The part is the top of a free-standing fixture table. The whole top is 3,420 by 4,350, and it is welded onto a grid of ribs and skirts 6.35 thick. Ribs cross the table's width every 724 along its length, counted from the middle; two lengthwise rows stand 570 each side of the centre line. The largest load is 5,000 N from a fixture with its work, which may stand within one bay of 724 by 1,140. Our sheets are 1,500 wide and 4,000 long at most, so the top must be made from pieces, preferably all alike. Operators lean on the outer edge. Indoors, with spatter. Sixty tables a year.

No sheet covers the top, so I divide its length by three: each plate is 3,420 by 1,450 and fits the 1,500 stock with little waste. The division also puts both seams 725 from the middle, right on top of a cross rib at 724. The rib backs the weld, and no seam hangs free in a bay.

Thickness follows from the load. 5,000 N spread over one bay is 0.006 MPa. A strip held at both ribs then sees 0.006 × 724² / (2 × 6.35²), about 39 MPa, and sags by about 1 mm. But the fixture may cover less than the bay. With all 5,000 N on a spot 100 across at mid-bay, and the plate free to turn on its ribs, the stress is 3 × 5,000 / (2π × 6.35²) × (1.3 × ln(2 × 724 / (π × 50)) + 0.87), about 222 MPa, and the sag up to 8 mm. S235 yields at 235. So 6.35 S235 bears the load, with little to spare in that case, and it matches the ribs for welding. A fixture that puts its whole load on a smaller spot at mid-bay needs a spreader plate under it.

The plate is a plain laser-cut rectangle. The edges of its upper face are broken by 0.5 for the operators' arms, and it is painted with the finished table. Its four upright edges are broken by 0.5 too: with only the upper face's edges broken, those at the table's four corners would lie open and sharp, 6.35 high. The middle plate has no such corner, but gets the same break, so that all three stay alike. Where two plates meet at the table's side, this leaves a notch 1 wide and 0.5 deep, which the seam's weld fills.

CAD program (CadQuery, mm):

```python
"""Deck plate. The origin is the middle of one long edge, on the underside, and not the table's middle."""

import cadquery as cq

LIGHT_PLATE = 6.35
EDGE_BREAK = 0.5  # on the cut edges of plates that lie open to the hand
TABLE_W = 3420
TABLE_L = 4350
DECK_PLATES = 3


def break_edges(plate):
    """Chamfers all edges round a plate's upper face, and its upright edges, which make the table's corners; its lower edges stay as cut."""
    return plate.edges(">Z or |Z").chamfer(EDGE_BREAK)


plate = cq.Workplane("XY", origin=(0, -TABLE_L / DECK_PLATES, 0)).box(
    TABLE_W, TABLE_L / DECK_PLATES, LIGHT_PLATE, centered=(True, False, False)
)  # the deck is wider than any sheet, and is welded from three
plate = break_edges(plate)

result = plate
```
